The status lamps of a pool robot sit under a clear, level lid, but the owner looks at the robot's rear. Design the piece that brings their light there.

Take the lid's upper face as height 0 and the row of four lamps as depth 0. The window is in a cover wall, 3 mm thick, that leans 23° from upright, toward the lamps as it rises; its outer face is about 22 mm behind them at the window. It is centred 17.9 mm up and 2.5 mm high, 26.1 mm wide at the bottom and 30.1 at the top. The piece should end flush with the cover's curved skin and must not touch the lid. The space between is flooded with pool water in use, and dry when the owner reads the lamps at the poolside. Nothing loads it but handling. We need 30,000 a year.

The light has to turn through 90°, and water round the piece makes that harder than air would. I use a clear PC strip 2.4 thick, bent in a quarter circle of 16.2 inner and 18.6 outer radius. A ray that enters upright at the inner edge meets the outer wall at arcsin(16.2 / 18.6) = 61°. PC in water reflects everything beyond 57°, so the ray stays inside even when flooded. A tighter bend of the same thickness would soon leak light.

The foot stands 0.5 above the lid. The strip is 33 wide, more than the window, so its shoulders lie on the inside of the cover's wall and set its depth for gluing. Only the tongue that fills the window goes through, and its end follows the skin. The tongue's slanted sides clear the window by 0.11 at the top and 0.15 at the bottom. With 0.1 more on each side only 0.01 and 0.05 would be left, less than two mouldings of this width vary, so many would not go in. The shoulders cover the gap.

It is injection moulded in a polished mould, parted across the middle of its width, so each half has its draft. Only at the tongue's end is the mould matt. That end leans 23° with the wall, so if it were polished, light that runs level in the strip would leave it arcsin(1.585 × sin 23°) - 23° = 15° downward in air, and the owner stands above. The matt end scatters the light upward too. Its texture is fine, because the end has hardly any draft beside the parting.

The part in FreeCAD (millimetres):

```python
"""Light guide. It bends the light of the controller's four lamps through a quarter turn; its shoulders lie on the top cover's wall.

It is drawn in its place in the robot: the lid's upper face is at z = 194.5, the lamps are at y = 214.5, and the rear is toward +y.
The hump is the body whose skin is the cover's outer face.
"""

import math
import FreeCAD as App
import Part
from FreeCAD import Vector

WALL = 3
LEAST_DRAFT = 0.55
HUMP_Y = 150
HUMP = [
    (8, 0, -12, 218, 338, 118, 8, 1.4, 0.12),
    (22, 0, -12, 214, 353, 122, 8, 1.4, 0.12),
    (38, 0, -12, 208, 364, 125, 8, 1.4, 0.12),
    (61, 0, -12, 198, 370, 128, 8, 1.42, 0.12),
    (92, 0, -12, 180, 361, 128.5, 8, 1.62, 0.12),
    (119, 0, -12, 162, 338, 127.5, 10, 1.9, 0.11),
    (138, 0, -12, 153, 318, 124, 14, 2.1, 0.09),
    (150, 0, -5, 150, 300, 120, 13, 2.25, 0.11),
    (164, 0.055, 0, 150, 276, 114, 4.8, 2.35, 0.1),
    (175, 0.09, 0, 150, 258, 108.5, 3.05, 2.4, 0.04),
    (184, 0.11, -6, 150, 246, 104, 2.55, 2.45, 0),
    (192, 0.115, -17, 148, 240, 99.5, 2.45, 2.5, 0),
    (199, 0.115, -22, 145, 238, 96, 2.42, 2.6, 0),
    (206, 0.115, -20, 141, 235, 93.5, 2.36, 2.8, 0),
    (214, 0.115, -12, 135, 227, 90, 2.3, 3, 0),
    (222, 0.115, 1, 126, 210, 85, 2.25, 3.2, 0),
    (229, 0.115, 17, 114, 186, 76, 2.2, 3.1, 0),
    (234, 0.115, 33, 102, 161, 62, 2.2, 2.7, 0),
    (237.5, 0.115, 52, 94, 134, 40, 2.1, 2.2, 0),
    (239.3, 0.115, 82, 90, 98, 8, 2, 2, 0),
]
UPPER_ROWS = (6.4, 19)
SECTIONS = 42
LIGHT_HALF, LIGHT_SLANT, LIGHT_Z, LIGHT_H = 15, 2, 211.2, 2.4
LIGHT_Y, LIGHT_FOOT = 214.5, 195  # the guide stands over the controller's lights


def sin(angle):
    return math.sin(math.radians(angle))


def cos(angle):
    return math.cos(math.radians(angle))


def polar(radius, angle):
    return radius * cos(angle), radius * sin(angle)


def steps(start, end, count):
    return [start + (end - start) * k / count for k in range(count + 1)]


def row_at(rows, u):
    """A row between the rows of a table, on a fair curve through them that never overshoots; u counts rows."""
    k = min(max(int(u), 0), len(rows) - 2)
    t, row = u - k, []
    for column in zip(*rows):
        rises = [column[i + 1] - column[i] for i in (max(k - 1, 0), k, min(k + 1, len(rows) - 2))]
        p, q = (2 * a * b / (a + b) if a * b > 0 else 0 for a, b in zip(rises, rises[1:]))
        row.append(column[k] + t * p + t * t * (3 * rises[1] - 2 * p - q) + t ** 3 * (p + q - 2 * rises[1]))
    return row


def oval(angle, fullness):
    """A point on the quarter of a unit oval: 2 is a circle, 8 nearly a square."""
    reach = (abs(sin(angle)) ** fullness + abs(cos(angle)) ** fullness) ** (-1 / fullness)
    return polar(reach, angle)


def spread(points, count):
    """Points at even steps along a line of many."""
    run = [0]
    for a, b in zip(points, points[1:]):
        run.append(run[-1] + math.dist(a, b))
    spots, i = [], 0
    for s in steps(0, run[-1], count):
        while i < len(run) - 2 and run[i + 1] <= s:
            i += 1
        a, b = Vector(*points[i]), Vector(*points[i + 1])
        spots.append(a + (b - a) * ((s - run[i]) / (run[i + 1] - run[i])))
    return spots


def inset(net, depth):
    """A net of points, moved square to its surface."""
    def along(line, k):
        if 0 < k < len(line) - 1:
            return (line[k + 1] - line[k]).normalize() + (line[k] - line[k - 1]).normalize()
        return line[1] - line[0] if k == 0 else line[-1] - line[-2]

    columns = list(zip(*net))
    return [[p - along(line, j).cross(along(columns[j], i)).normalize() * depth for j, p in enumerate(line)] for i, line in enumerate(net)] if depth else net


def fair(points, start, end):
    """The poles of a smooth cubic curve through points at parameters 0, 1, 2..., with these tangents at its ends."""
    last = len(points) - 2
    run = [(points[0] + start * (1 / 3), 0)]
    for k, point in enumerate(points[1:-1], 1):
        before = 1 / 4 if k == 1 else 1 / 6
        after = 1 / 4 if k == last else 1 / 6
        d, e = run[-1]
        pivot = 1 - before - after - before * e
        run.append(((point - d * before) * (1 / pivot), after / pivot))
    poles = [points[-1], points[-1] - end * (1 / 3)]
    for d, e in run[:0:-1]:
        poles.append(d - poles[-1] * e)
    return [points[0], run[0][0], *poles[::-1]]


def flipped(point):
    return Vector(-point.x, point.y, point.z)


def mirrored(solid):
    return solid.mirror(Vector(0, 0, 0), Vector(1, 0, 0))


def hump_outline(u):
    """The left half of one outline of the hump, from front to rear."""
    z, slope, front, widest, rear, half, n_front, n_rear, taper = row_at(HUMP, u)
    plan = [(half * s * (1 - taper * c * c), widest - (widest - front) * c) for c, s in (oval(a, n_front) for a in range(91))]
    plan += [(half * c, widest + (rear - widest) * s) for c, s in (oval(a, n_rear) for a in range(1, 91))]
    return spread([(x, y, z + slope * (y - HUMP_Y)) for x, y in plan], 36)


def hump(depth, rows):
    """The hump between two of its rows, this far under the skin."""
    levels = steps(*rows, SECTIONS)
    net = [[flipped(line[1]), *line, flipped(line[-2])] for line in map(hump_outline, levels)]
    net = [line[1:-1] for line in inset(net, depth)]
    for end in (0, -1):
        slope = row_at(HUMP, levels[end])[1]
        level = sum(p.z - slope * p.y for p in net[end]) / len(net[end])
        net[end] = [Vector(p.x, p.y, level + slope * p.y) for p in net[end]]
    spans = len(net[0]) - 1
    poles = [fair(line, Vector(line[1].x, 0, 0), Vector(-line[-2].x, 0, 0)) for line in net]
    poles = [fair(column, column[1] - column[0], column[-1] - column[-2]) for column in zip(*poles)]
    skin = Part.BSplineSurface()
    skin.buildFromPolesMultsKnots(
        poles,
        [4] + [1] * (spans - 1) + [4],
        [4] + [1] * (SECTIONS - 1) + [4],
        [float(k) for k in range(spans + 1)],
        [float(k) for k in range(SECTIONS + 1)],
        False, False, 3, 3)
    side = skin.toShape()
    faces = [side, mirrored(side)]
    for v in (0.0, float(SECTIONS)):
        rim = skin.vIso(v).toShape()
        faces.append(Part.Face(Part.Wire([rim, mirrored(rim)])))
    return Part.makeSolid(Part.Shell(faces))


def prism(points, direction):
    """A flat face from its corners, extruded."""
    return Part.Face(Part.makePolygon(points + points[:1])).extrude(direction)


def light_window(play, y0, y1, less=0.0):
    """The status light, in the top cover's rear face; less is what each slanted side loses."""
    half = [Vector(LIGHT_HALF - LIGHT_SLANT + play - less, y0, LIGHT_Z - play),
            Vector(LIGHT_HALF + play - less, y0, LIGHT_Z + LIGHT_H + play)]
    return prism(half + [flipped(p) for p in half[::-1]], Vector(0, y1 - y0, 0))


bend = LIGHT_Z + LIGHT_H / 2 - LIGHT_FOOT
centre = Vector(0, LIGHT_Y + bend, LIGHT_FOOT)
half = LIGHT_HALF + 1.5
slope = math.tan(math.radians(LEAST_DRAFT))

# the section is thickest in the middle, with the least draft to both sides
low, high = LIGHT_Z, LIGHT_Z + LIGHT_H
corners = [
    Vector(0, centre.y, low),
    Vector(half, centre.y, low + half * slope),
    Vector(half, centre.y, high - half * slope),
    Vector(0, centre.y, high),
    Vector(-half, centre.y, high - half * slope),
    Vector(-half, centre.y, low + half * slope),
]
section = Part.Face(Part.makePolygon(corners + corners[:1]))
elbow = section.revolve(centre, Vector(1, 0, 0), 100)

# the foot has the same draft
foot = prism([
    Vector(0, 205, LIGHT_FOOT),
    Vector(20, 205, LIGHT_FOOT + 20 * slope),
    Vector(20, 205, LIGHT_FOOT - 10),
    Vector(-20, 205, LIGHT_FOOT - 10),
    Vector(-20, 205, LIGHT_FOOT + 20 * slope),
], Vector(0, 17, 0))
guide = elbow.cut(foot).fuse(section.extrude(Vector(0, 12, 0))).removeSplitter()

# the tongue's slanted sides lose 0.1, so that it enters the window; its end is matt
window = light_window(0.02, centre.y, 245, 0.1)
inside = hump(WALL + 0.05, UPPER_ROWS).common(Part.makeBox(40, 45, 30, Vector(-20, 200, 190)))
room = hump(0, UPPER_ROWS).common(window.fuse(inside))

result = guide.common(room)
Part.show(result)
```
